One shaft takes the torque from a gearbox inside a robot's hull to the track sprocket outside. Everything on it has a 25 mm bore.

Measure from the inner end of the gearbox's hollow output, which runs from 0 to 92 mm. A flange bearing on the wall follows, with its inner ring from 116.5 to 150.5 mm and its balls at 130.5 mm. Two set screws lock that ring to the shaft. The sprocket's hub runs from 180.5 to 240.5 mm. Gearbox and hub both have keyways for 8 × 7 mm keys.

Peak torque is 157 N m, in both directions. The track pulls across the hub's middle with up to 2,580 N. The shaft must be held endways without loading the gearbox, and the hub must be clamped but removable from outside. Water and grit reach the outer half. 200 a year.

Bending decides this shaft. The track pulls 80 mm outside the bearing's balls, so 2,580 N makes 206 N m, or 135 MPa in a 25 mm section; torque adds 51 MPa of shear. C45 takes that without heat treatment. It is turned from bright bar and zinc plated.

The bending reverses at every turn, and at the collar's corner by the bearing, 60 mm from the hub's middle, it still makes 101 MPa. A sharp corner can raise that 2.7 times, to 273 MPa, and start a crack: C45 has a strength of about 600 MPa, and half of that, less a fifth for size and a turned surface, leaves 240 MPa for bending that reverses. So a relief groove 0.3 mm deep with a 1.5 mm radius runs round the corner. The 24.4 mm section left there bears 109 MPa, which the radius raises about 1.9 times, to 207 MPa. The groove also goes 0.7 mm into the collar's face, so that the bearing's ring clears the radius and meets the outer 1 mm of that face.

A 32 mm collar fills the 30 mm between bearing and hub. It stops the shaft from moving inward, and it is the shoulder that the hub is clamped against.

Both ends have M10 threads for a bolt and washer. The outer end stops 0.5 mm inside the hub, so its washer clamps the hub. The bearing's set screws keep the shaft from moving outward, and the washer on the inner end is a backstop, which should touch the gearbox only if they slip.

The inner end stands 2 mm proud of the gearbox. The bearing's cast housing alone can be 0.5 mm off, which leaves 1.5 mm. With a gap of only 0.2 mm, the bolt would then pull the washer against the gearbox.

The keyways are 70 and 50 mm long and 4 mm deep. They lie in line, so both are milled in one holding. The journals are 24.98 mm and slide into their bores by hand.

The part in build123d (millimetres):

```python
"""Drive shaft. Its collar stops it inward on the flange bearing, whose set screws keep it from moving outward; a washer on its inner end is a backstop on the reducer's hollow output.
z = 0 is the shaft's inner end, 2 before the inner end of that output, and z runs outward."""

from math import radians, tan
from build123d import *

HULL_W, WALL = 350, 3
HALF_W = HULL_W / 2
GAUGE = 550
TRACK_X = GAUGE / 2
DOUBLER_T = 4
AXLE_SHORT = 0.5  # the shaft ends so far inside the sprocket's hub, so that the washer clamps
SPROCKET_HUB_L = 60
SHAFT_FLOAT = 2  # keeps the washer off the reducer, though the bearing's housing may be 0.5 off
SHAFT_D = 25
SHAFT_PLAY = 0.02
SHAFT_COLLAR = 32
RELIEF_R, RELIEF_DEEP, RELIEF_BACK = 1.5, 0.3, 0.8  # groove round the collar's corner by the bearing; its centre lies so far before the collar
KEY_W = 8
KEY_H = 7
KEY_SEAT = 4
REDUCER_KEY_L, SPROCKET_KEY_L = 70, 50
REDUCER_FACE = 43.5
REDUCER_HUB = 46
BEARING_END = 36
MOUNT_T = 18
MOUNT_X, BEARING_X = HALF_W - WALL - MOUNT_T, HALF_W + DOUBLER_T
REDUCER_X = MOUNT_X - REDUCER_FACE
SHAFT_X = REDUCER_X - REDUCER_HUB - SHAFT_FLOAT
COLLAR_FROM, COLLAR_TO = BEARING_X + BEARING_END - SHAFT_X, TRACK_X - SPROCKET_HUB_L / 2 - SHAFT_X
SHAFT_L = COLLAR_TO + SPROCKET_HUB_L - AXLE_SHORT
SHAFT_KEYS = ((REDUCER_X - SHAFT_X, REDUCER_KEY_L), (TRACK_X - SHAFT_X, SPROCKET_KEY_L))
COARSE = {2.5: 0.45, 3: 0.5, 4: 0.7, 5: 0.8, 6: 1, 8: 1.25, 10: 1.5, 12: 1.75, 16: 2}
TAP_DRILL = {4: 3.3, 6: 5, 8: 6.8, 10: 8.5, 12: 10.2}
END_TAP = 18  # the shaft's threads are 2 deeper
LEAD = 0.5


def half_section(*points):
    """A closed (radius, z) outline, to be revolved about Z."""
    with BuildSketch(Plane.XZ) as sketch:
        Polygon(*points, align=None)
    return sketch.sketch


def blind_tap(size, depth):
    """Half section of a blind tapped hole that goes down from z = 0, with its countersink and the drill's point."""
    r, core, drilled = size / 2, TAP_DRILL[size] / 2, depth + 3 * COARSE[size]
    return [(0, 0), (r + LEAD, 0), (r, -LEAD), (r, -depth), (core, -depth), (core, -drilled), (0, -drilled - core / tan(radians(70)))]


def tapped_end(size, depth, z):
    """The same hole as the last points of a shaft's outline, whose end lies at z."""
    return [(r, z + down) for r, down in blind_tap(size, depth)[1:]]


def shaft_outline():
    r, collar = (SHAFT_D - SHAFT_PLAY) / 2, SHAFT_COLLAR / 2
    return [(r - 1, 0), (r, 1), (r, COLLAR_FROM), (collar, COLLAR_FROM), (collar, COLLAR_TO), (r, COLLAR_TO), (r, SHAFT_L - 1), (r - 1, SHAFT_L)]


inner_end = [(r, -z) for r, z in tapped_end(10, END_TAP + 2, 0)[::-1]]
with BuildPart() as shaft:
    revolve(half_section(*inner_end, *shaft_outline(), *tapped_end(10, END_TAP + 2, SHAFT_L)), Axis.Z)
    with Locations((0, 0, COLLAR_FROM - RELIEF_BACK)):
        Torus((SHAFT_D - SHAFT_PLAY) / 2 - RELIEF_DEEP + RELIEF_R, RELIEF_R, mode=Mode.SUBTRACT)
    with BuildSketch(Plane((SHAFT_D / 2 - KEY_SEAT, 0, 0), x_dir=(0, 0, 1), z_dir=(1, 0, 0))):
        for middle, length in SHAFT_KEYS:
            with Locations((middle, 0)):
                SlotOverall(length, KEY_W)
    extrude(amount=KEY_H, mode=Mode.SUBTRACT)

result = shaft.part
```
